Crews pour 6% peroxide into a robot through this neck, from a funnel with a 15 mm spout. Its datum is the upper face of a 3 mm top plate with a 29 mm hole; above that the lid lies from 12 to 15 mm, with a 24 mm hole that the neck should fill flush, and the two holes may stand up to 2 mm out of line. Below the plate a silicone hose of 25 mm bore is pushed on for 26 mm and clipped; a sponge washer, 3 mm thick and squeezed to 2, seals against the lid's underside; and a plug of 19.8 mm with an O-ring for a 20 mm bore closes the top, standing 12 mm deep and pulling out with about 8 N. Annual need: 20.

Since the two holes may not line up, the neck isn't fastened. It stands on the plate by a 36 mm collar, and its 25 mm tail has 2 mm of play in the hole, so the lid can centre it by a 23.4 mm spigot. Even pushed fully aside, the collar still covers the hole's edge by 1.5 mm.

The collar is 10 mm high, which squeezes the washer by 1 mm under the lid, and the spigot ends at 15, flush. The throat is 18 mm, 3 more than the spout. At the top it opens to 20 mm for 12 mm, and the step is the plug's seat.

I turn it from PVC bar, which stands the peroxide. Spigot and plug bore are cut in one chucking, because only 1.7 mm of wall lies between them. The tail is 33 mm long, chamfered to start the hose.

The model, in CadQuery:

```python
"""Filler neck. z = 0 stands on the top plate."""

import cadquery as cq

LEAD_IN = 0.5  # chamfer on bores and spigots
SKIRT_Z, SKIRT_H, SLOT_H = 68, 98, 25
CABINET_Z = SKIRT_Z + SKIRT_H + SLOT_H
SHELL_H, LID_T = 524, 3
LID_Z = CABINET_Z + SHELL_H
LID_TOP = LID_Z + LID_T
POST_TOP = 700
TOP_T = 3
FILLER_HOLE = 24
INLET_D = 25
TAIL_L = 33
STUB_Z = POST_TOP + TOP_T
NECK_D = 36
NECK_SPIGOT_D = FILLER_HOLE - 0.6
NECK_BORE = 20
NECK_THROAT = 18
NECK_SEAT = 12
FILLER_WASHER_T, FILLER_WASHER_SQUEEZE = 3, 1
NECK_H = LID_TOP - STUB_Z
NECK_SHOULDER = LID_Z - FILLER_WASHER_T + FILLER_WASHER_SQUEEZE - STUB_Z


neck = (
    cq.Workplane("XY")
    .circle(INLET_D / 2)
    .extrude(-TAIL_L)
    .faces("<Z")
    .edges()
    .chamfer(2 * LEAD_IN)
    .faces(">Z")
    .workplane()
    .circle(NECK_D / 2)
    .extrude(NECK_SHOULDER)
    .faces(">Z")
    .workplane()
    .circle(NECK_SPIGOT_D / 2)
    .extrude(NECK_H - NECK_SHOULDER)
    .faces(">Z")
    .workplane()
    .cboreHole(NECK_THROAT, NECK_BORE, NECK_SEAT)
    .faces(">Z")
    .edges()
    .chamfer(LEAD_IN)
)

result = neck
```
